- Central piece of the knuckle block in a prosthetic hand, between the steel strips of middle and ring finger.
- Datum: the hand's middle plane (y 0, positive to the little finger) and the block's axle.
- Axle: Ø5, hardened and ground. It turns with the block in bushes further out, and must not slide sideways.
- Tie rod: Ø4, 11.5 mm ahead of the axle, 14° below. It clamps the stack and carries the fingers' torque, and this piece must keep it from bending.
- Middle finger's strip: 3 mm, centred on y −8.5, half of it hidden in this piece.
- Ring finger's strip: fills y 7 to 10 and stays in view.
- A magnet, Ø6 × 2, at y 1, must pass a sensor about 10 mm behind the axle.
- The palm's hollow round the axle has a radius of 8 mm.
- Made 300 times a year.

This piece grips the axle. Its bore is reamed to 4.95 mm, 0.05 under the steel, over nearly the whole 15.3 mm length. The tie rod's hole is reamed to 4.1, so the rod slides through but is held straight under load.

The outline is 15 mm high with round ends on both axes. It turns in the palm's hollow with 0.5 mm to spare.

On the middle-finger side a 1.3 mm recess takes half the strip, and the face stands 0.2 mm off the strip's middle so that a fine seam closes over it. On the ring-finger side the face is flat at y 7 and bears on the strip itself.

The magnet goes into a 6.3 mm pocket from behind and is glued there with epoxy. Its floor lies 4.7 mm from the axle's centre, so 2.2 mm of nylon stays round the steel. The magnet ends 0.8 mm under the round surface at its middle and about 0.15 mm at its edges, so it can't rub in the hollow.

It is powder-printed in PA12. The bores come out too rough for a press fit, hence the reaming.

The model, in CadQuery:

```python
"""Knuckle middle, in the hand's coordinates: X towards the fingertips, Y towards the little finger, Z out of the back of the hand.
The axle lies at x 48, z 18.5, and y 0 is the hand's middle plane."""

import math
import cadquery as cq

PRESS = 0.05  # steel pins in nylon: reamed tight
KNUCKLE = (48, 18.5)
KNUCKLE_D, KNUCKLE_LENGTH, KNUCKLE_SLOPE = 15, 11.5, -14
KNUCKLE_SEAM = 0.4
AXLE_D = 5
MAGNET_D, MAGNET_T, MAGNET_R, MAGNET_ANGLE, MAGNET_Y = 6, 2, 6.7, 177, 1  # in the back of the middle slice, for the Hall sensor that reads the hand's opening
TIE_HOLE = 4.1
FINGER_PITCH = 17
FINGERS = {"middle": -0.5 * FINGER_PITCH, "ring": 0.5 * FINGER_PITCH}
FINGER_SLOPE = -21
STRIP_T = 3
STRIP_EYE_D = 11
STRIP_UNDER = -1.5
STRIP_PLAY = 0.3


def polar(centre, radius, angle):
    return centre[0] + radius * math.cos(math.radians(angle)), centre[1] + radius * math.sin(math.radians(angle))


def side(place, y, slope=0):
    """The side view (X, Z) at y, centred on place and turned to slope; it is extruded towards -Y."""
    return cq.Workplane("XZ", origin=(place[0], y, place[1])).transformed(rotate=(0, 0, slope))


TIE = polar(KNUCKLE, KNUCKLE_LENGTH, KNUCKLE_SLOPE)
MIDDLE = polar(KNUCKLE, KNUCKLE_LENGTH / 2, KNUCKLE_SLOPE)

# The part of the knuckle block between two strips; it closes over the strip of the middle finger.
y0 = FINGERS["middle"] + KNUCKLE_SEAM / 2
y1 = FINGERS["ring"] - STRIP_T / 2
body = side(MIDDLE, y1, KNUCKLE_SLOPE).slot2D(KNUCKLE_LENGTH + KNUCKLE_D, KNUCKLE_D).extrude(y1 - y0)

# The pocket for the steel strip: an eye on axle and tie rod, and the root of the finger, open towards the fingertip.
strip_y = FINGERS["middle"] + STRIP_T / 2
eye_d = STRIP_EYE_D + 2 * STRIP_PLAY
eye = side(MIDDLE, strip_y, KNUCKLE_SLOPE).slot2D(KNUCKLE_LENGTH + eye_d, eye_d).extrude(STRIP_T)
root = (
    side(TIE, strip_y, FINGER_SLOPE)
    .polyline([(-5.5, 6.8), (-5.5, 0), (0, STRIP_UNDER), (10, STRIP_UNDER), (10, 8.2), (0, 8.8)])
    .close()
    .offset2D(STRIP_PLAY)
    .extrude(STRIP_T)
)
body = body.cut(eye).cut(root)

# Tie rod and axle
body = body.cut(side(TIE, y1 + 1).circle(TIE_HOLE / 2).extrude(y1 - y0 + 2))
body = body.cut(side(KNUCKLE, y1 + 1).circle((AXLE_D - PRESS) / 2).extrude(y1 - y0 + 2))

# Magnet
magnet_floor = polar(KNUCKLE, MAGNET_R - MAGNET_T, MAGNET_ANGLE)
outward = polar((0, 0), 1, MAGNET_ANGLE)
magnet = (
    cq.Workplane(cq.Plane(
        origin=(magnet_floor[0], MAGNET_Y, magnet_floor[1]),
        xDir=(0, 1, 0),
        normal=(outward[0], 0, outward[1]),
    ))
    .circle((MAGNET_D + 0.3) / 2)
    .extrude(KNUCKLE_D - (MAGNET_R - MAGNET_T))
)

result = body.cut(magnet)
```
